Each of two contacts takes current from a sliding battery pack into a toy drone.
- 3.3 A mean, 6 A peak.
- It hangs on a plastic wall 1.2 mm thick, in a saddle 4.2 mm wide, where the wall's top edges are chamfered 0.3 mm. A cover lies 0.5 mm above the wall's top, over its back 0.4 mm only, and the floor is 10.3 mm below the top.
- The pack's gold pad stands 3.05 mm from the wall's face when home, and up to 0.45 mm further when the pack rests back on its latches. The pad spans 0.8 to 8.7 mm below the wall's top. It lies 0.95 mm behind the pack's front, in a window 4.8 mm wide at its sill and 5.6 mm at its top; the sill is 8.3 mm below the wall's top.
- The pack arrives square to the wall, hundreds of times. Contact must hold in both positions.
- A 1.2 mm lead is soldered on behind the wall before fitting.
- No screws or glue.
- 400,000 a year.

The contact is a spring and a conductor, so I use phosphor bronze strip, 0.2 × 4 mm, blanked, folded and gold plated to match the pad. Over about 24 mm its resistance is 0.12 µΩ m × 0.024 / 0.8 mm² = 3.6 mΩ, or 0.13 W at 6 A.

The strip goes up behind the wall, over it, 9.4 mm down its face, and then turns up again toward the pack. The arriving pack presses the inner leg onto the wall, so the hook only has to keep the strip in place. The tail is bent 1° inward to pinch the wall, and the cover stops it from lifting.

The outer leg leans 18° with the pack home and about 11° further when free, which gives 5.6 × (sin 29° − sin 18°) = 1 mm of travel. That outlasts the 0.45 mm of latch play. I expect about 0.9 N then, to be tested. The tip bends back so the pad slides on a curve. A 0.8 mm eye takes the solder.

CAD program (build123d, mm):

```python
"""Bay contact. A folded leaf: the pack presses its inner leg onto the bulkhead (the plastic wall), and both legs spring.

Drawn with the pack home. The origin is in the middle of the wall's thickness, 0.1 above its top in the saddle; z is up and the pack lies toward -y.
"""

from build123d import *

BULKHEAD_T = 1.2
CONTACT_T = 0.2
CONTACT_W = 4
CONTACT_R = 0.4
CONTACT_EYE, CONTACT_EYE_D = 1.5, 0.8
CONTACT_PINCH = 1  # degrees by which the tail springs against the bulkhead's back
CONTACT_LEAN = 18  # degrees, as the pack at home holds it; the strip is to be folded to 29
CONTACT_LEGS = (5, BULKHEAD_T + CONTACT_T, 9.4, 1.2, 1, 5.6, 1.2)
CONTACT_BENDS = (90 + CONTACT_PINCH, 90, -90, -90, CONTACT_LEAN, -60)


def contact_path():
    """Corners of the strip's middle in y and z: up the back of the bulkhead, over it, down its face, and up again toward the pack."""
    heading = 90 - CONTACT_PINCH
    points = [Vector(CONTACT_LEGS[1] / 2, 0) - Vector(CONTACT_LEGS[0], 0).rotate(Axis.Z, heading)]
    for leg, bend in zip(CONTACT_LEGS, (*CONTACT_BENDS, 0)):
        points.append(points[-1] + Vector(leg, 0).rotate(Axis.Z, heading))
        heading += bend
    return points


def contact_tail():
    """The end of the strip's tail, with z along the strip."""
    start, corner = (Vector(0, p.X, p.Y) for p in contact_path()[:2])
    return Plane(start, x_dir=(1, 0, 0), z_dir=corner - start)


with BuildPart() as contact:
    with BuildLine() as path:
        FilletPolyline(*[(0, p.X, p.Y) for p in contact_path()], radius=CONTACT_R + CONTACT_T / 2)
    with BuildSketch(contact_tail()):
        Rectangle(CONTACT_W, CONTACT_T)
    sweep(path=path.wire())
    with Locations(contact_tail().offset(CONTACT_EYE)):  # solder eye
        Cylinder(CONTACT_EYE_D / 2, 2 * CONTACT_T, rotation=(90, 0, 0), mode=Mode.SUBTRACT)

result = contact.part
```
